We need a bumper for a toy drone's propeller, to fend off flat walls at low speed. It faces outward only, since the next propellers leave no room at the sides.

Take the rotor axis as datum, z 0 on top of the motor pod and +x outboard. The pod offers a 1.7 x 6 mm screw at (15.5, 0), which needs 4.4 mm of its length below z 0. Two 1.6 mm holes lie at radius 14.1 mm, 28° to each side. The pod's flat top narrows outboard, from about 12 mm to each side at x 7 to 6 mm at x 16, and ends near x 21. Inside radius 11.6 mm a separate plate comes up flush and must stay uncovered.

The propeller is 135 mm across. Its underside is at least 10 mm above the pod near the hub and 15 mm at the tips. Neighbouring rotors stand at 60° steps round the craft, so cover at least 30° to each side. Stay within radius 90 mm.

The craft weighs 165 g, and every gram costs flight time. 600,000 a year.

PP flexes in a bump and is light, and one injection moulding can hold saddle, spokes and rim. Three spokes, 2.1 mm wide, run out at 0° and about 48° to each side, beyond the 30° asked.

The rim is 2.3 mm wide and reaches 81.5 mm from the axis: 14 mm outside the blade tips in front and about 12 mm near the outer spokes. Spokes and rim lie in a shallow dish that rises outward. Under the tips it stays about 7.5 mm below the blades. Depth falls from 3.4 mm at the saddle, where bending is greatest, to about 2.4 mm at the rim.

The saddle starts at radius 12.6 mm, clear of the plate. One screw holds it, its head sunk on a 1.6 mm seat, and two pegs stop it turning.

It does not keep fingers out. A knock estimated at 4 N will bend it for good, possibly into the blades. For a craft of 165 g that is not a hard one: even if the rim gave all its 14 mm on the way to 4 N, it would take up 4 x 14 / 2 = 28 mJ, the craft's energy at just under 0.6 m/s. So at best it guards against a slow drift into a wall, and no more. The sum is a ceiling, so even that needs a trial: hang up the craft, rotors still and a blade over the front spoke, and let the guard swing into a wall from 13 mm up, which gives 0.5 m/s. If a spoke stays bent or touches the blade, the spokes must be made deeper, at some cost in weight, and tried again.

The model, in FreeCAD:

```python
"""Guard. About the rotor's axis, its saddle on z = 0."""

import math
import FreeCAD as App
import Part
from FreeCAD import Vector

LARGE_CLEAR = 1.9
LARGE_SINK = 3.5
TIP_X = 15.5
GUARD_R, RIM_R, RIM_W, SPOKE_W, SPOKE_ANGLE = 81.5, 77, 2.3, 2.1, 48.5
GUARD_ROOT, GUARD_T, GUARD_SEAT = 3.4, 2.3, 1.6  # depth at the saddle, 3 mm beyond the rim and under the screw's head
GUARD_FLAT, GUARD_RISE, CORNER_R, CROTCH_R = 22, 9.4, 5.5, 3.8
SADDLE_IN, SADDLE_ANGLE, SADDLE_TIP = 12.6, 56, (18.4, 2.2)
SADDLE_END, SADDLE_SIDE = 14.6, (14.8, 7.4)
GUARD_PEG_D, GUARD_PEG_L, GUARD_PEG_R, GUARD_PEG_ANGLE = 1.4, 2, 14.1, 28
PLAN_Z, PLAN_H = -1, 2 * GUARD_RISE


def polar(r, angle):
    return r * math.cos(math.radians(angle)), r * math.sin(math.radians(angle))


def rod(d, z0, z1, x=0):
    return Part.makeCylinder(d / 2, abs(z1 - z0), Vector(x, 0, min(z0, z1)))


def prism(edges):
    """The closed outline on the plan's plane, extruded through the dish."""
    return Part.Face(Part.Wire(edges)).extrude(Vector(0, 0, PLAN_H))


GUARD_PEGS = [polar(GUARD_PEG_R, hand * GUARD_PEG_ANGLE) for hand in (1, -1)]


def guard_dish():
    """The dished sheet that spokes and rim lie in: deep at the saddle, thin at the rim."""
    edge = GUARD_R + 3
    sides = []
    for root, rim in ((0, GUARD_RISE), (GUARD_ROOT, GUARD_RISE + GUARD_T)):
        run, rise = edge - GUARD_FLAT, rim - root
        bend_r = (run**2 + rise**2) / (2 * rise)
        half = math.atan2(rise, run)  # half the arc's angle
        start = Vector(-GUARD_FLAT, 0, root)
        middle = start + Vector(-bend_r * math.sin(half), 0, bend_r * (1 - math.cos(half)))
        sides.append((
            Part.LineSegment(Vector(0, 0, root), start).toShape(),
            Part.Arc(start, middle, Vector(-edge, 0, rim)).toShape(),
        ))
    (low_flat, low_bend), (high_flat, high_bend) = sides
    inner = Part.LineSegment(Vector(0, 0, 0), Vector(0, 0, GUARD_ROOT)).toShape()
    outer = Part.LineSegment(Vector(-edge, 0, GUARD_RISE), Vector(-edge, 0, GUARD_RISE + GUARD_T)).toShape()
    profile = Part.Face(Part.Wire([low_flat, low_bend, outer, high_bend, high_flat, inner]))
    return profile.revolve(Vector(0, 0, 0), Vector(0, 0, 1), 360)


def guard_sector(half_width, radius):
    """The fan between the outer spokes, whose edges lie half_width outside their middles."""
    apex = -half_width / math.sin(math.radians(SPOKE_ANGLE))
    centre = GUARD_R - RIM_R
    along, across = polar(centre - apex, SPOKE_ANGLE)
    x, y = polar(along + math.sqrt(radius**2 - across**2), SPOKE_ANGLE)
    tip = Vector(apex, 0, PLAN_Z)
    low, high = Vector(apex + x, -y, PLAN_Z), Vector(apex + x, y, PLAN_Z)
    return prism([
        Part.LineSegment(tip, low).toShape(),
        Part.Arc(low, Vector(centre + radius, 0, PLAN_Z), high).toShape(),
        Part.LineSegment(high, tip).toShape(),
    ])


def upright(shape):
    return [e for e in shape.Edges if e.BoundBox.ZLength > PLAN_H / 2]


openings = guard_sector(-SPOKE_W / 2, RIM_R - RIM_W)
openings = openings.cut(Part.makeBox(2 * GUARD_R, SPOKE_W, PLAN_H, Vector(-GUARD_R, -SPOKE_W / 2, PLAN_Z)))

guard = guard_sector(SPOKE_W / 2, RIM_R)
guard = guard.makeFillet(CORNER_R, [e for e in upright(guard) if abs(e.CenterOfMass.y) > GUARD_FLAT])
for opening in openings.Solids:
    guard = guard.cut(opening.makeFillet(CROTCH_R, [e for e in upright(opening) if e.CenterOfMass.x > GUARD_FLAT]))

# saddle, shaped like the pod's tip
origin = Vector(0, 0, PLAN_Z)
ends = [Vector(*polar(SADDLE_END, hand * SADDLE_ANGLE), PLAN_Z) for hand in (1, -1)]
sides = [Vector(SADDLE_SIDE[0], hand * SADDLE_SIDE[1], PLAN_Z) for hand in (1, -1)]
tips = [Vector(SADDLE_TIP[0] + 0.6, hand * SADDLE_TIP[1], PLAN_Z) for hand in (1, -1)]
saddle = prism([
    Part.LineSegment(origin, ends[1]).toShape(),
    Part.Arc(ends[1], sides[1], tips[1]).toShape(),
    Part.LineSegment(tips[1], tips[0]).toShape(),
    Part.Arc(tips[0], sides[0], ends[0]).toShape(),
    Part.LineSegment(ends[0], origin).toShape(),
])
guard = guard.fuse(saddle).removeSplitter()
bore = rod(2 * SADDLE_IN, PLAN_Z, PLAN_Z + PLAN_H).rotated(Vector(0, 0, 0), Vector(0, 0, 1), 180)
guard = guard.cut(bore)
guard = guard.cut(rod(LARGE_CLEAR, PLAN_Z, PLAN_Z + PLAN_H, TIP_X))

guard = guard.common(guard_dish())
guard = guard.cut(rod(LARGE_SINK, GUARD_SEAT, GUARD_ROOT, TIP_X))
pegs = [
    Part.makeCone(GUARD_PEG_D / 2 - 0.1, GUARD_PEG_D / 2, GUARD_PEG_L, Vector(x, y, -GUARD_PEG_L))
    for x, y in GUARD_PEGS
]
guard = guard.multiFuse(pegs).removeSplitter()

result = guard
Part.show(result)
```
